- Upper half of a mop's gearbox, and the seat of its lift. Two a robot, 100,000 a year; wet surroundings, greased gears.
- Datum: spindle axis, x along the motor, heights from the joint with the lower case, which is the motor's axis.
- Spindle bearing 15 x 24 x 5, from 5.1 to 10.1. Output gear 25.2 mm across.
- Gear pin, 2 mm, at x 16.8; its wheel is 13.4 across and ends at 2.1.
- Motor 24.4 x 30.8, axis at y -10.1, face at x 26.2. A 2 x 5 x 2.5 bearing on its shaft, from x 9.2, takes 20 N of worm thrust. The worm between them is 9.2 across, from x 13.1 to 22.5. On the motor's face, at y -18.6, sits the head of an M3 screw, 5.6 across and 2.4 high.
- Lift motor 12 wide, 10 high, 24 long: face at x 22, y -3, axis at 19.5.
- A cap at 32.5 holds it down, with screws at (30, -14) and (52, -17).
- Spindle flange, 22 across, turns above the bearing. A crank reaches it from +x, and its tip swings 7.7 round the lift motor's axis, down to 11.8; hoses pass elsewhere.
- Case screws: (-11.6, -13), (15, 11), (44, 7.2), (44, -27.2). Ceiling at 36.5.

Splitting the box through the motor's axis lets motor, worm and small bearing drop in sideways, already in mesh. The cover therefore holds the upper half of each seat. Two ribs cradle the can, and a half-round pocket with shoulders at both ends takes the worm's 20 N. A notch catches the head of a screw in the motor's face, so the can cannot turn.

Acetal suits the place: it hardly swells in the wet and stands grease. Its grip on the pressed spindle bearing is only 0.04 mm, and over 24 mm acetal grows by about 0.0024 mm a degree more than steel, so the grip is gone when the box is some 17 degrees warmer. The shoulder above the bearing and the output gear below it then keep it in place.

The gear room follows the gears, 26.4 mm round the output and 14.4 mm round the worm wheel. A boss with a 2.1 mm hole steadies the pin's free end.

On the flat roof, low walls locate the lift motor and two tall bosses carry the cap. A thin fence with a 24 mm bore stands 1 mm clear of the flange to keep hoses off it. It is open over 100 degrees, where the crank comes in. There the bearing's collar, whose top is at 11.7, is sunk by 0.3 mm over a width of 12 mm under the crank. Level all round, it would leave the crank's tip only 0.1 mm at the bottom of its swing, and some pairs would rub. Sunk, it leaves the tip 0.4 mm, and 1.3 mm stays over the bearing.

The model, in CadQuery:

```python
"""Mop cover. Heights count from the robot's datum: the joint with the lower case, zero in the brief, lies at z = 35.5."""

import math
import cadquery as cq


def polar(r, angle, about=(0, 0)):
    return about[0] + r * math.cos(math.radians(angle)), about[1] + r * math.sin(math.radians(angle))


WALL = 2.0
DRAFT = 0.6
CORNER = 0.8
TIGHT = 0.08
SMALL = dict(pilot=1.7, clear=2.5, boss=5.0)  # thread-forming screw ST2.2
CAN_D = 24.4
MOTOR_BOSS = 6.4
CAN_370 = 30.8
FACE_370 = dict(holes=((0, 8.5), (0, -8.5)))  # the 370 motor's face: two M3, 17 apart
WHEEL_M = 0.6
MOP_TEETH = (20, 16, 40)
WORM_STARTS = 2
WORM_D = 8.0
MOP_PIN = (WHEEL_M * (MOP_TEETH[1] + MOP_TEETH[2]) / 2, 0)
WORM_HELIX = math.degrees(math.asin(WORM_STARTS * WHEEL_M / WORM_D))
WORM_M = WHEEL_M / math.cos(math.radians(WORM_HELIX))  # along the worm's axis; square to the teeth it is the hob's
WORM_Y, WORM_Z, WORM_X, MOP_MOTOR_X = -(WORM_M * MOP_TEETH[0] + WORM_D) / 2, 35.5, (13.1, 22.5), 26.2
WORM_BEARING = dict(x=9.2, d=5.0, wide=2.5)  # MR52: it carries the end of the motor's shaft and takes the worm's thrust
MOP_SCREWS, MOP_CAP_SCREWS = [(-11.6, -13), (15, 11), (44, 7.2), (44, -27.2)], [(30, -14), (52, -17)]
MOP_ROOF = 50.0
MOP_BEARINGS = (22.6, 40.6)
CRANK = dict(y=-3.0, z=55.0, face=22.0)
FLANGE = dict(r=11.0)  # on the spindle's head: the crank lifts it
MOP_FENCE = dict(bore=2 * FLANGE["r"] + 2, d=26.6, top=64.0, gap=(-65, 35))  # keeps hoses and leads off the turning flange; between these angles the crank reaches in
MOP_CAP_Z = 68.0
FAR = 200


def turned(profile, spots=((0, 0),)):
    """Solids of revolution about vertical axes, from (radius, height) corners."""
    solid = cq.Workplane("XZ").polyline(profile).close().revolve(360, (0, 0, 0), (0, 1, 0)).val()
    return cq.Workplane("XY").pushPoints(list(spots)).eachpoint(lambda loc: solid.moved(loc), True)


def posts(d, start, end, draft=DRAFT, spots=((0, 0),)):
    """Round posts drawn from one height to another; their sides lean in by the draft on the way."""
    tip = d / 2 - abs(end - start) * math.tan(math.radians(draft))
    return turned([(0, start), (d / 2, start), (tip, end), (0, end)], spots)


def block(x0, x1, y0, y1, start, end, draft=DRAFT, r=0):
    """A rectangle drawn from one height to another, its corners rounded by r at the start."""
    base = cq.Workplane("XY", origin=((x0 + x1) / 2, (y0 + y1) / 2, start))
    base = base.rect(x1 - x0 - 2 * r, y1 - y0 - 2 * r)
    if r:
        base = base.offset2D(r)
    return base.extrude(end - start, taper=draft)


def lug(s, end):
    """The lug of a case screw, from the joint up."""
    x, y = s[0] * 0.6 if s[0] < 0 else s[0], s[1] * 0.6
    d = SMALL["boss"] + 0.3
    plane = cq.Plane(origin=((s[0] + x) / 2, (s[1] + y) / 2, WORM_Z), xDir=(x - s[0], y - s[1], 0), normal=(0, 0, 1))
    return cq.Workplane(plane).slot2D(math.hypot(x - s[0], y - s[1]) + d, d).extrude(end - WORM_Z, taper=1)


def bores(d, spots, mouth, floor, lead=0.3, land=None):
    """Cored holes with a lead-in. A seat is straight for the length `land` above its floor; what is deeper than 5.5 has draft about its mean size."""
    way, deep, slope = math.copysign(1, floor - mouth), abs(floor - mouth), math.tan(math.radians(DRAFT))
    taper = deep * slope * 0.6 if deep > 5.5 else 0
    if land:
        wall = [(d / 2 + 6 * (deep - land) * slope, mouth + way * lead), (d / 2, floor - way * land), (d / 2, floor)]
    else:
        wall = [(d / 2 + taper, mouth + way * lead), (d / 2 - taper, floor)]
    return turned([(0, mouth), (wall[0][0] + lead, mouth), *wall, (0, floor)], spots)


seat, z, y = MOP_BEARINGS[1], CRANK["z"], CRANK["y"]
deck, collar, rear = seat + 1.8, seat + 6.6, MOP_MOTOR_X + CAN_370

# shell over the gears and the motor
cover = (
    posts(29.6, WORM_Z, deck, 1)
    .union(posts(17.8, WORM_Z, deck, 1, [MOP_PIN]))
    .union(block(0, MOP_MOTOR_X, WORM_Y - 6.5, 5, WORM_Z, deck, 1))
    .union(block(MOP_MOTOR_X - WALL, rear + WALL, WORM_Y - 14.3, WORM_Y + 14.3, WORM_Z, MOP_ROOF, 1, 1.5))
)

# screw lugs, with room for the screws' heads above them
for s in MOP_SCREWS:
    head_room = posts(SMALL["boss"] + 2, WORM_Z, deck, -1, [s])
    cover = cover.union(lug(s, deck).cut(head_room)).union(lug(s, WORM_Z + WALL))

# collar round the upper bearing
cover = cover.union(posts(27.8, deck, collar, 1.5))
cover = cover.edges(cq.selectors.BoxSelector((-1, -1, deck - 0.01), (1, 1, deck + 0.01))).fillet(0.6)

# motor room, with seats for the motor
motor_room = (
    block(MOP_MOTOR_X - 0.1, rear + 0.2, WORM_Y - 12.6, WORM_Y + 12.6, WORM_Z, WORM_Z + CAN_D / 2 + 0.3, 0.5, 1.1)
    .faces(">Z").edges().fillet(CORNER)
)
cover = cover.cut(motor_room)
for x in (MOP_MOTOR_X + 3, rear - 6):
    cover = cover.union(block(x, x + 1.6, WORM_Y - 13, WORM_Y + 13, WORM_Z + CAN_D / 2 + 0.5, WORM_Z, 0.5))

b = WORM_BEARING
for d, across, x0, x1 in (
    (CAN_D, WORM_Y, MOP_MOTOR_X + 1, rear - 1),
    (MOTOR_BOSS + 0.1, WORM_Y, MOP_MOTOR_X - 4, MOP_MOTOR_X + 1),
    (5.8, WORM_Y + FACE_370["holes"][1][1], MOP_MOTOR_X - 2.6, MOP_MOTOR_X + 1),  # a screw's head in this notch takes the motor's torque
    (b["d"], WORM_Y, b["x"] - 0.05, b["x"] + b["wide"] + 0.05),
    (b["d"] - 1.2, WORM_Y, b["x"] - 0.5, WORM_X[0] + 1),
):
    cover = cover.cut(cq.Workplane("YZ", origin=(x0, across, WORM_Z)).circle(d / 2).extrude(x1 - x0))
cover = cover.cut(cq.Workplane("YZ", origin=(rear - 1, WORM_Y, WORM_Z)).rect(20, 2.4).extrude(6))  # the terminals, and the motor's air

# gear room: the big wheel, the wheel on the pin and the worm, each with a rounded ceiling
wheel_room = posts(26.4, WORM_Z, seat, 1).faces(">Z").edges().fillet(CORNER)
pin_room = (
    posts(14.4, WORM_Z, seat, 1)
    .faces(">Z").edges().fillet(CORNER)
    .rotate((0, 0, 0), (0, 0, 1), 180)
    .translate((*MOP_PIN, 0))
)
worm_room = (
    block(WORM_X[0] - 0.1, WORM_X[1] + 0.4, WORM_Y - 5, 0, WORM_Z, seat, 1)
    .faces(">Z").edges().fillet(CORNER)
)
cover = cover.cut(wheel_room.union(pin_room).union(worm_room))

# bearing seat and the spindle's opening
cover = cover.cut(bores(24 - TIGHT / 2, [(0, 0)], seat, seat + 5, land=2.5))
cover = cover.cut(cq.Workplane("XY", origin=(0, 0, 30)).circle(10).extrude(30))

# fence
lean = (MOP_FENCE["top"] - collar) * math.tan(math.radians(0.5))
inner, outer = MOP_FENCE["bore"] / 2, MOP_FENCE["d"] / 2
gap = (
    cq.Workplane("XY", origin=(0, 0, collar))
    .polyline([(0, 0), *[polar(FAR, a) for a in MOP_FENCE["gap"]]]).close()
    .extrude(MOP_FENCE["top"] - collar, taper=-0.5)
)
fence = turned([(inner, collar), (outer, collar), (outer - lean, MOP_FENCE["top"]), (inner + lean, MOP_FENCE["top"])]).cut(gap)
cover = cover.union(fence)
cover = cover.cut(block(9, 14, y - 6, y + 6, collar, seat + 6.3, 0))  # the collar is sunk here, between the fence's ends, so that the crank's tip clears it

# gear pin's boss, and the case screws
cover = cover.union(posts(4.8, seat, WORM_Z + 2.4, spots=[MOP_PIN]))
cover = cover.cut(bores(2.1, [MOP_PIN], WORM_Z + 2.4, seat, 0.2))
cover = cover.cut(cq.Workplane("XY", origin=(0, 0, 30)).pushPoints(MOP_SCREWS).circle(SMALL["clear"] / 2).extrude(10))

# cradle of the lift motor
end = CRANK["face"] + 24
for x0, x1, y0, y1 in (
    (MOP_MOTOR_X - 1, end - 6, y + 6.05, y + 7.0),
    (MOP_MOTOR_X - 1, end - 6, y - 7.6, y - 6.05),
    (end, end + 1.6, y + 4, y + 6.5),
    (end, end + 1.6, y - 6.5, y - 4),
):
    cover = cover.union(block(x0, x1, y0, y1, MOP_ROOF, z + 2, 0.5))

# screw bosses for the cap
boss_d = SMALL["boss"] + 2 * (MOP_CAP_Z - MOP_ROOF) * math.tan(math.radians(DRAFT))
cover = cover.union(posts(boss_d, MOP_ROOF, MOP_CAP_Z, spots=MOP_CAP_SCREWS))
cover = cover.cut(bores(SMALL["pilot"], MOP_CAP_SCREWS, MOP_CAP_Z, MOP_CAP_Z - 9))

result = cover
```
